In a pool robot, pumped water rises from a chimney and must turn rearward into a duct in the hinged lid. Heights are from the chimney's top, distances forward from the joint with the lid's duct. The chimney's opening is 64 mm wide and reaches from 2.4 to 77.8 mm; two bosses with 2.8 mm screw holes stand level with its top at 49.8 mm, 41 mm to each side. The lid's duct is about 82 mm wide inside, with walls of 2 to 2.7 mm, and a rib across its roof ends 33.6 mm up; the lid swings up and away to the rear. Above, a pressed latch comes down to 31 mm at 50 mm distance and to 27.5 mm at 70 mm. Flow is 12 m³/h or more at up to 0.1 bar. With the lid open, no 12 mm test finger may reach the pump through this part. It must come off for cleaning. 100,000 a year.

The part is an elbow that is open below and behind. One core forms the inside through both openings, so a simple two-part mould makes it without a slide. PP, 2.4 mm thick, is ample at 0.1 bar and stands pool chemicals.

Its roof climbs from the front edge to a rounded knee 28 mm up, about 50 mm before the joint. From there it rises gently to 36 mm at the mouth. This keeps it under the pressed latch and still leaves the mouth about 33 mm high inside.

A flange round the mouth, 87 mm wide and 39.5 mm high, faces the ends of the lid duct's walls and overlaps the rib by 6 mm. The shut lid stops about 0.4 mm short of it, without a gasket, and a little leakage stays inside the hull.

Five upright vanes in the mouth leave gaps of 7 to 9 mm, narrower than the test finger. They hang from the roof with free feet. If these were only 1.2 mm thick, they would bend by about 2 mm per newton, and a finger pushed with 1 to 2 N would spread them and could reach the pump. So the vanes are 3 mm thick at the foot and 3.7 mm at the roof: over eight times as stiff, they hold off a push of about 10 N, and their gaps still pass 12 m³/h at about 2 m/s. Their thick roots lengthen the moulding's cooling and leave sink marks on the roof, which the shut lid hides. Two feet with 4 mm holes take one screw each, so the duct lifts off from above.

The model, in CadQuery:

```python
"""Rear duct. Elbow from the chimney to the duct in the lid, which laps its flange; the vanes in its mouth keep fingers out.
z = 238 is the chimney's top, x = -25.2 is the joint with the lid's duct, and -x points forward."""

from math import radians, tan
import cadquery as cq

WALL, DRAFT, SEAT_DRAFT = 3, 1, 0.6
SMALL_CLEAR = 4
OUTLET = (134, 175, -41, 41, 12)
DUCT_WALL = 2.4
TOP_PORT, TOP_PORT_Z, DUCT_SCREW, DUCT_MOUTH, VANE_PITCH = (-103, 32), 238, (-75, 41), -25.2, 10.8
DUCT_KNEE, DUCT_TOP, DUCT_FLANGE = (-75, 266, 20), 274, 277.5  # the rear duct's roof, and the top of its flange


def lean(length, draft=SEAT_DRAFT):
    return length * tan(radians(draft))


def duct_body(t):
    """The rear duct, t outside its inner face."""
    front, half = TOP_PORT[0] - DUCT_WALL, TOP_PORT[1] + t
    knee_x, knee_z, knee_r = DUCT_KNEE
    end_z = knee_z + (DUCT_TOP - knee_z) * (10 - knee_x) / (DUCT_MOUTH - knee_x)
    side = cq.Workplane("XZ").polyline([
        (front - 0.2, TOP_PORT_Z - 10), (10, TOP_PORT_Z - 10), (10, end_z),
        (knee_x, knee_z), (front + 0.05, TOP_PORT_Z + 3),
    ]).close()
    if t != DUCT_WALL:
        side = side.offset2D(t - DUCT_WALL)
    body = (
        side.extrude(200, both=True)
        .edges(cq.selectors.NearestToPointSelector((knee_x, 0, knee_z)))
        .fillet(knee_r + t - DUCT_WALL)
    )
    walls = (
        cq.Workplane("XY", origin=(-60, 0, TOP_PORT_Z))
        .rect(120, 2 * half)
        .extrude(285 - TOP_PORT_Z, taper=DRAFT)
    )
    return body.intersect(walls)


# All that lies behind the rear duct's mouth, which leans as the ends of the lid duct's walls do
behind_duct = (
    cq.Workplane("XZ")
    .polyline([
        (DUCT_MOUTH, TOP_PORT_Z), (20, TOP_PORT_Z), (20, DUCT_FLANGE),
        (DUCT_MOUTH + lean(DUCT_FLANGE - TOP_PORT_Z, 0.55), DUCT_FLANGE),
    ])
    .close()
    .extrude(60, both=True)
)

(x, y), half = DUCT_SCREW, OUTLET[3] + 2.5

# The vanes are 3.7 thick at the roof and 3 at their free feet, so that a finger can't spread them
vanes = (
    cq.Workplane("XY", origin=(DUCT_MOUTH - 7, 0, DUCT_TOP))
    .pushPoints([(0, k * VANE_PITCH) for k in range(-2, 3)])
    .rect(12, 3.7)
    .extrude(TOP_PORT_Z - DUCT_TOP, taper=0.55)
)

ahead_of_mouth = cq.Workplane("XY", origin=(-120, 0, TOP_PORT_Z)).box(
    DUCT_MOUTH + 120, 100, 285 - TOP_PORT_Z, centered=(False, True, False)
)
flange = (
    cq.Workplane("XY", origin=(DUCT_MOUTH - 0.2, 0, TOP_PORT_Z))
    .rect(4.4, 2 * half)
    .extrude(DUCT_FLANGE - TOP_PORT_Z, taper=SEAT_DRAFT)
)
foot = (
    cq.Workplane("XY", origin=(x, 0, TOP_PORT_Z))
    .rect(10, 2 * (y + 5))
    .extrude(WALL)
    .edges("|Z")
    .fillet(4)
)
screw_holes = (
    cq.Workplane("XY", origin=(0, 0, TOP_PORT_Z))
    .pushPoints([(x, y), (x, -y)])
    .circle(SMALL_CLEAR / 2)
    .extrude(WALL)
)

duct = (
    duct_body(DUCT_WALL)
    .intersect(ahead_of_mouth)
    .union(flange)
    .union(foot)
    .cut(behind_duct)
    .cut(duct_body(0).cut(vanes))
    .cut(screw_holes)
)

result = duct
```
